Between a motor's rotor and its propeller we want a thin replaceable piece, so that repeated propeller changes wear it and not the rotor.

The rotor offers a flat 22 mm face. From its centre a 5.97 mm stud rises, straight for 4.5 mm above that face. The nylon propeller's hub is 24 mm across and must keep at least 3 mm of its bore on the straight stud. Two M3 screws, 12 mm apart, pass through propeller and piece into the rotor and clamp them together. Nothing may project beyond the propeller's hub.

The joint passes 1.8 N m at peak and turns at 6,200 rpm, so the piece must run centred. It works outdoors in dust. Yearly need is 800.

A flat disc does the job. I laser-cut it from 1 mm 6061-T6 sheet and tumble it to remove the burr.

Thickness is limited by the stud. Of its 4.5 mm straight length, a 1 mm disc leaves 3.5 mm for the propeller, above the 3 mm asked. A 2 mm disc would leave only 2.5 mm.

The outside is 23 mm: it covers the rotor's 22 mm face completely and stays inside the 24 mm hub. The centre hole is reamed to 6 mm, because a laser edge is not true enough to centre a part at 6,200 rpm; play on the stud is then 0.03 mm. The two screw holes are 3.2 mm, 12 mm apart. They are loose on the screws, so that the stud alone decides the position.

The part in FreeCAD (millimetres):

```python
"""Propeller washer."""

import FreeCAD as App
import Part
from FreeCAD import Vector

CLEAR = {2: 2.2, 2.5: 2.7, 3: 3.2, 4: 4.3}  # ISO 273, close
PILOT_D = 6
PROP_SCREWS = 12
WASHER_T = 1
DISC_D = 23
DISC_SPARE_D = 3.2
PROP_HOLES = [(PROP_SCREWS / 2, 0), (-PROP_SCREWS / 2, 0)]
thickness = WASHER_T
bore = PILOT_D
spare = []

washer = Part.makeCylinder(DISC_D / 2, thickness)
holes = [Part.makeCylinder(bore / 2, thickness)]
for x, y in PROP_HOLES:
    holes.append(Part.makeCylinder(CLEAR[3] / 2, thickness, Vector(x, y, 0)))
for x, y in spare:
    holes.append(Part.makeCylinder(DISC_SPARE_D / 2, thickness, Vector(x, y, 0)))

result = washer.cut(holes)
Part.show(result)
```
